Design the piece that closes a gap in the rear deck of a laser cutter and stiffens the plate beside it.

Measure y forward from the machine's rear face, z up from the floor and x from the middle. The rear cover's top ends at y = 120, with its surface at z = 700. The bed's rear wall, a 6 mm steel plate, has its rear face at y = 162. It spans x = ±860 and ends at z = 676. A hatch begins at y = 165, and its two latches pull on this wall at x = ±400, close below its top edge. The deck must be level at z = 700.

End plates begin at x = ±860 and way covers at ±864. Air ducts lie below z = 500. A fitter may kneel on the strip, 1,000 N at the middle. The rear cover must come off freely. The area is dry but dusty. Quantity: 300 a year.

The gap is 42 mm wide, and the wall's free edge needs depth behind it. One rectangular tube does both jobs: S235, 40 x 100 x 3, standing on its narrow side and welded to the wall.

Its top lies at z = 700 and its underside at 600, so it backs the upper 76 mm of the wall, where the latches pull. The 40 mm width leaves 2 mm to the rear cover, which can be taken off without touching it. At 1,716 mm long, it clears the end plates by 2 mm at each end.

Even without help from the wall, 1,000 N at mid-length gives 429 N m on a section modulus of about 18,900 mm³, or 23 MPa. The tube is sawn square and has no holes. Its ends stay open, so it needs no vent for welding. It is painted with the bed.

The model, in CadQuery:

```python
"""Latch rail, drawn on end.

Its z runs along the machine's x, its x points forward and its y up.
The origin is the middle of the section at the rail's end: x = -858, y = 142, z = 650 on the machine.
"""

import cadquery as cq

GIRDER_X = 935
TOP_GIRDER = (150, 150, 10)
LATCH_RAIL = (40, 100, 3)
INSIDE_X = GIRDER_X - TOP_GIRDER[0] / 2
DECK_X = INSIDE_X - 2


def tube(size, length):
    """Hot-finished hollow section along z, to EN 10210."""
    wide, high, wall = size
    outside = cq.Workplane("XY").rect(wide, high).extrude(length).edges("|Z").fillet(1.5 * wall)
    inside = (
        cq.Workplane("XY")
        .rect(wide - 2 * wall, high - 2 * wall)
        .extrude(length)
        .edges("|Z")
        .fillet(0.5 * wall)
    )
    return outside.cut(inside)


def make_latch_rail():
    return tube(LATCH_RAIL, 2 * DECK_X)


result = make_latch_rail()
```
